Two of these blocks, stacked, share out liquid in a spray drone: the lower one spray, the upper one petrol.

Requirements, with angles about the block's upright axis:
- Six outlets at 30, 90, 150, 210, 270 and 330°, for G1/8 fittings with 6 mm studs and 14 mm hexagons
- Two larger ports at 60 and 120°, for G1/4 fittings with 6 mm studs and 17 mm hexagons
- All fittings seal with an O-ring on their face
- Spray: 3 bar, 5 L/min into each large port, 1.7 L/min out of each outlet. Petrol: 0.2 bar
- Two M4 screws, 48 mm apart on the 0° line, pass the stack into the floor
- Both blocks and a flat 3 mm lid fit in 70 mm of height
- Each block is closed by the flat underside of what lies on it
- 120 a year

Eight ports at steps of 30° suggest a twelve-sided block. At 70 mm across flats each face is 18.8 mm wide, enough for a 17 mm hexagon and its face seal. I mill it from 6061-T6, 21 mm high, and turn it in an indexing jig for the ports. Two blocks and the lid take 45 mm. Bare aluminium in spray is still to be tested.

A chamber 28 mm wide and 17 mm deep joins all ports and leaves a 4 mm floor. Outlet passages are 5 mm, where 1.7 L/min runs at 1.4 m/s; the feeds are 7 mm.

The chamber opens upward inside an O-ring groove, 2.8 mm wide and 1.5 mm deep, so the next block or the lid closes it. At 3 bar the ring's 35 mm circle lifts with 0.3 × 962 = 289 N, light work for two M4 screws. No port lies on the 0° line, which keeps the screw holes clear of the threads.

The model, in CadQuery:

```python
"""Manifold. Two G1/4 inlets and six G1/8 outlets round a chamber; one block serves the spray, one the fuel."""

import cadquery as cq

ARM_ANGLES = (30, 90, 150, 210, 270, 330)
CLEAR = {3: 3.4, 4: 4.5, 5: 5.5, 6: 6.6}  # clearance holes
G18 = (9.73, 0.907)
G14 = (13.16, 1.337)
MANIFOLD_AF, MANIFOLD_H, MANIFOLD_SCREW = 70, 21, 24
OUTLET_PORTS, INLET_PORTS, PORT_DEPTH, PORT_DRILLED, PASSAGE_D, FEED_D = ARM_ANGLES, (60, 120), 8.5, 11, 5, 7
CHAMBER_D = 28
CHAMBER_DEPTH = 17
PASSAGE_L = 24
O_RING = (33, 2)
O_GROOVE = (2.8, 1.5)
SIDES = (1, -1)

MANIFOLD_SCREWS = [(s * MANIFOLD_SCREW, 0) for s in SIDES]


def port(d, pitch, passage):
    """A port in the flat on +x: thread, tapping drill with its point, and passage to the chamber."""
    face = MANIFOLD_AF / 2
    drill = round(d - pitch, 1)
    point_end = PORT_DRILLED + 0.3 * (drill - passage)  # where the drill's point meets the passage
    return (
        cq.Workplane("XY")
        .polyline(
            [
                (face, 0),
                (face, d / 2),
                (face - PORT_DEPTH, d / 2),
                (face - PORT_DEPTH, drill / 2),
                (face - PORT_DRILLED, drill / 2),
                (face - point_end, passage / 2),
                (face - PASSAGE_L, passage / 2),
                (face - PASSAGE_L, 0),
            ]
        )
        .close()
        .revolve(360, (0, 0, 0), (1, 0, 0))
    )


block = cq.Workplane("XY").polygon(12, MANIFOLD_AF, circumscribed=True).extrude(MANIFOLD_H / 2, both=True)
top = cq.Workplane("XY", origin=(0, 0, MANIFOLD_H / 2))
screw_holes = top.pushPoints(MANIFOLD_SCREWS).circle(CLEAR[4] / 2).extrude(-MANIFOLD_H)
chamber = top.circle(CHAMBER_D / 2).extrude(-CHAMBER_DEPTH)
groove = (
    top.circle((O_RING[0] + O_RING[1] + O_GROOVE[0]) / 2)
    .circle((O_RING[0] + O_RING[1] - O_GROOVE[0]) / 2)
    .extrude(-O_GROOVE[1])
)
block = block.cut(screw_holes).cut(chamber).cut(groove)

for angles, (d, pitch), passage in ((OUTLET_PORTS, G18, PASSAGE_D), (INLET_PORTS, G14, FEED_D)):
    for angle in angles:
        block = block.cut(port(d, pitch, passage).rotate((0, 0, 0), (0, 0, 1), angle))

result = block
```
